This part ties the front end of a laser cutter's bed and backs the pallets' end stops. Heights are from the floor, widths from the bed's middle.

- The bed's two side walls stand 2,940 mm apart and run from 150 to 850 high.
- Two upright struts, 16 thick, push forward on the part at 1,150 each side, from 400 to 760 high. They end 26 behind the walls' front ends. At the chain drive's peak each brings 4.1 kN.
- Along each wall a chain idler goes in from the front: 198 across, axis 510 high, reaching 65 in from the wall.
- A cable channel 40 wide, its middle 110 to the far side and its underside 392 high, must draw out forward.
- The operator's doorway lies ahead, from 670 on the near side to 830 on the far side, over a threshold 385 high. Keep that way low.

We build 100 machines a year, with one in each.

The struts' push has to reach the side walls, yet the doorway needs a low middle. So the plate is a wide U, laser-cut in one piece from 16 mm S235 and welded between the walls.

Between 900 each side its top edge lies at 400. From there it climbs to the walls' full 850 at 1,200. At the struts' inner faces the edge has reached 763, so they are backed over their whole height.

The middle is the weakest section. With the wall welds taken as hinges, 4.1 kN x 320 mm over 242 x 16² / 6 gives 127 MPa, against a yield of 235.

Each side edge has a notch 80 wide and 230 high, which leaves the idler 16 above and below and 15 beside it. A notch 56 wide and 8 deep in the top edge lowers it to 392, where the cable channel slides out.

CAD program (CadQuery, mm):

```python
"""Bed front plate."""

import cadquery as cq

BED_IN = 1470
BED_LOW = 150
DECK_Z = 870
DECK_T = 20
CROSS_T = 16
DUCT_Z = (170, 370)
CHAIN_Z = 510
SIDES = (-1, 1)  # near, far

HOSE_HOLE = (56, 40)
HOSE_WAY = (110, DUCT_Z[1] + 22)


def openings(size, radius, places):
    return (
        cq.Workplane("YZ", origin=(-CROSS_T, 0, 0))
        .pushPoints(places)
        .rect(*size)
        .extrude(CROSS_T)
        .edges("|X")
        .fillet(radius)
    )


half = [(BED_IN, BED_LOW), (BED_IN, DECK_Z - DECK_T), (1200, DECK_Z - DECK_T), (900, 400)]
plate = (
    cq.Workplane("YZ", origin=(-CROSS_T, 0, 0))
    .polyline(half + [(-y, z) for y, z in half[::-1]])
    .close()
    .extrude(CROSS_T)
    .cut(openings((160, 230), 20, [(side * BED_IN, CHAIN_Z) for side in SIDES]))  # the idlers go in here
    .cut(openings(HOSE_HOLE, 6, [(HOSE_WAY[0], HOSE_WAY[1] + HOSE_HOLE[1] / 2)]))  # and the cable channel slides out here
)

result = plate
```
